This is the turning table of a vacuum rotary stage. Heights are from the mounting face, angles from its own x.

- Chuck, on top at z 52: four M4 on 38 mm from 0°, eight on 106 mm from 11.25°; central 5 mm vacuum port.
- Hub: 60 mm face at z 42.5, 11.99 mm spigot with O-ring to z 49.5. M4 screws at radius 25.5 (45°, 225°) and 17.5 (135°, 315°), heads on z 44.8. Two 4 mm pins on 22 mm at 45°, pressed into the table, slide in 4.1 mm holes in the hub.
- Screwed jacks push on the hub to lift the table.
- Magnet ring: 109.94 mm across, top z 42.5, sixteen M3 on 104 mm from 0°.
- Fixed windings: 64 to 92.6 mm across, up to z 45.
- Fixed rim: bore 119 from z 42.5 to 45, bore 123 below. The 119 mm lip is a plate of its own, which unscrews and lifts off over the table.
- 100 N down at radius 53; 4 N m; 350 rpm.
- Dust falls on it; true to 0.02 mm.

I choose 6061 for low inertia, nickel-plated for wiping. Socket and seats are turned in one chucking. The tool face and rim are ground last, on a mandrel that copies the hub, so they run true to the axis the table will turn about.

A groove 3 mm deep clears the windings by 0.5 mm and leaves 6.5 mm of metal. As a 60 mm wide strip reaching 23 mm past the hub, that bends 4 µm under 100 N.

The rim steps from 116 to 118 mm and ends in a 122 mm skirt under the fixed lip, with 0.5 mm gaps. Dust has to turn two corners, and nothing rubs.

The ring's screws sit in counterbores 3.6 mm deep, which leaves room for sealant over 3 mm heads. The eight chuck threads fall midway between them and are blind. The four inner ones go through, so long screws can jack the table off the hub. The lip's plate and the hub screws come out first, or the skirt meets the lip after 0.5 mm. M10 x 1 threads over the hub screws take closing plugs.

The part in CadQuery (millimetres):

```python
"""Platter."""

import math
import cadquery as cq

HOUSING_TOP = 40
TABLE_Z = 52
EDGE, LEAD_IN = 0.3, 0.5
PLATTER_D, STEP_D, STEP_Z = 116, 118, 48.5
PORT_D, RECESS_D, RECESS_DEEP = 5, 11, 0.8
INNER_PCD, OUTER_PCD, OUTER_START, FIXTURE_DEEP, FIXTURE_MOUTH = 38, 106, 11.25, 6.5, 4.3  # M4; the inner four go through, as jacking threads for the rotor
RING_PCD, RING_SCREWS = 104, 16
SEAL_D, SEAL_DEEP = 7, 3.6
PLUG_SUNK = 0.3
PLUG_FAR = 25.5
PLUG_NEAR = 17.5
PLUG_SEAT = 13.75
PLUG_HEAD = 1.5
PLUG_THREAD = 10
PLUG_PITCH = 1
PLUG_TAPPED = 5.7
PLUG_SEAT_DEEP = PLUG_HEAD + PLUG_SUNK
PITCH = {2: 0.4, 2.5: 0.45, 3: 0.5, 4: 0.7, 6: 1}
CLEAR = {2: 2.4, 2.5: 2.9, 3: 3.4, 4: 4.5}
TIGHT = -0.02
UNDER_REAMER = 0.2
GAP = 0.5
BORE_D = 123
SKIRT_Z = 42
SKIRT_D = BORE_D - 2 * GAP
HUB_TOP = 42.5
HUB_SCREW_Z = 44.8
HUB_SPIGOT_LONG = 7
GUIDE_D = 4
GUIDE_IN = 6.5
GUIDE_PCD = 22
SHEETS = 24
SHEET_T = 0.5
STACK_Z = 30
STACK_H = SHEETS * SHEET_T
INSULATOR_T = 0.5
RESIN_T = 0.5
WOUND_Z, WOUND_H = STACK_Z - INSULATOR_T, STACK_H + 2 * INSULATOR_T  # the stack with its end insulators
END_TURN = 2
COIL_Z, COIL_H = WOUND_Z - END_TURN, WOUND_H + 2 * END_TURN
POTTING_TOP = COIL_Z + COIL_H + RESIN_T
MOTOR_ROOM_IN, MOTOR_ROOM_OUT, MOTOR_ROOM_Z = 63, 94, POTTING_TOP + GAP  # in the platter's underside; the magnets end on the face round it
RING_D = 110
SPIGOT_D = 12


def polar(r, angle):
    return r * math.cos(math.radians(angle)), r * math.sin(math.radians(angle))


def circle_of(pcd, count, start=0):
    return [polar(pcd / 2, start + 360 * k / count) for k in range(count)]


JACKING_HOLES, FIXTURE_HOLES = circle_of(INNER_PCD, 4), circle_of(OUTER_PCD, 8, OUTER_START)
RING_HOLES = circle_of(RING_PCD, RING_SCREWS)
FAR_PLUGS, NEAR_PLUGS = circle_of(2 * PLUG_FAR, 2, 45), circle_of(2 * PLUG_NEAR, 2, 135)
PLUG_HOLES = FAR_PLUGS + NEAR_PLUGS
GUIDE_HOLES = circle_of(GUIDE_PCD, 2, 45)
HUB_END = HUB_TOP + HUB_SPIGOT_LONG
PLATTER_SOCKET_Z = HUB_END + EDGE
PLATTER_TOP = [(RECESS_D / 2, TABLE_Z), (PLATTER_D / 2, TABLE_Z, LEAD_IN), (PLATTER_D / 2, STEP_Z), (STEP_D / 2, STEP_Z, EDGE), (STEP_D / 2, SKIRT_Z),
               (SKIRT_D / 2, SKIRT_Z, EDGE), (SKIRT_D / 2, HOUSING_TOP)]
PLATTER_UNDER = [(RING_D / 2, HOUSING_TOP, LEAD_IN), (RING_D / 2, HUB_TOP), (SPIGOT_D / 2, HUB_TOP, LEAD_IN), (SPIGOT_D / 2, PLATTER_SOCKET_Z), (PORT_D / 2, PLATTER_SOCKET_Z)]
PLATTER_PORT = [(PORT_D / 2, TABLE_Z - RECESS_DEEP), (RECESS_D / 2, TABLE_Z - RECESS_DEEP)]


def chamfered(points):
    """The corners of a profile, with those that carry a third number broken by so much."""
    out = []
    for k, p in enumerate(points):
        if len(p) == 2:
            out.append(p)
            continue
        for q in (points[k - 1], points[(k + 1) % len(points)]):
            part = p[2] / math.dist(p[:2], q[:2])
            out.append((p[0] + (q[0] - p[0]) * part, p[1] + (q[1] - p[1]) * part))
    return out


def core_depth(d, deep):
    """How deep the core hole of a blind thread is drilled."""
    return deep + 1.6 * PITCH[d]


table = cq.Workplane("XY", origin=(0, 0, TABLE_Z))
underside = cq.Workplane("XY", origin=(0, 0, HUB_TOP))

platter = (
    cq.Workplane("XZ")
    .polyline(chamfered(PLATTER_TOP + PLATTER_UNDER + PLATTER_PORT))
    .close()
    .revolve(360, (0, 0), (0, 1))
)

platter = (
    platter.copyWorkplane(table)
    .pushPoints(FIXTURE_HOLES)
    .cskHole(4, FIXTURE_MOUTH, 90, FIXTURE_DEEP)
    .pushPoints(FIXTURE_HOLES)
    .hole(4 - PITCH[4], core_depth(4, FIXTURE_DEEP))
    .pushPoints(JACKING_HOLES)
    .cskHole(4, FIXTURE_MOUTH, 90)
    .pushPoints(RING_HOLES)
    .cboreHole(CLEAR[3], SEAL_D, SEAL_DEEP)
    # Under each plug lies one of the hub's screws
    .pushPoints(PLUG_HOLES)
    .cboreHole(PLUG_THREAD, PLUG_SEAT, PLUG_SEAT_DEEP, PLUG_TAPPED)
    .pushPoints(PLUG_HOLES)
    .cboreHole(CLEAR[4], PLUG_THREAD - PLUG_PITCH, TABLE_Z - HUB_SCREW_Z)
)

# The guide pins' holes, and room for the stator's end turns
platter = (
    platter.copyWorkplane(underside)
    .pushPoints(GUIDE_HOLES)
    .circle((GUIDE_D + TIGHT) / 2)
    .cutBlind(GUIDE_IN + EDGE)
    .pushPoints(GUIDE_HOLES)
    .circle((GUIDE_D - UNDER_REAMER) / 2)
    .cutBlind(GUIDE_IN + EDGE + 0.6)
    .copyWorkplane(underside)
    .circle(MOTOR_ROOM_OUT / 2)
    .circle(MOTOR_ROOM_IN / 2)
    .cutBlind(MOTOR_ROOM_Z - HUB_TOP)
)

result = platter
```
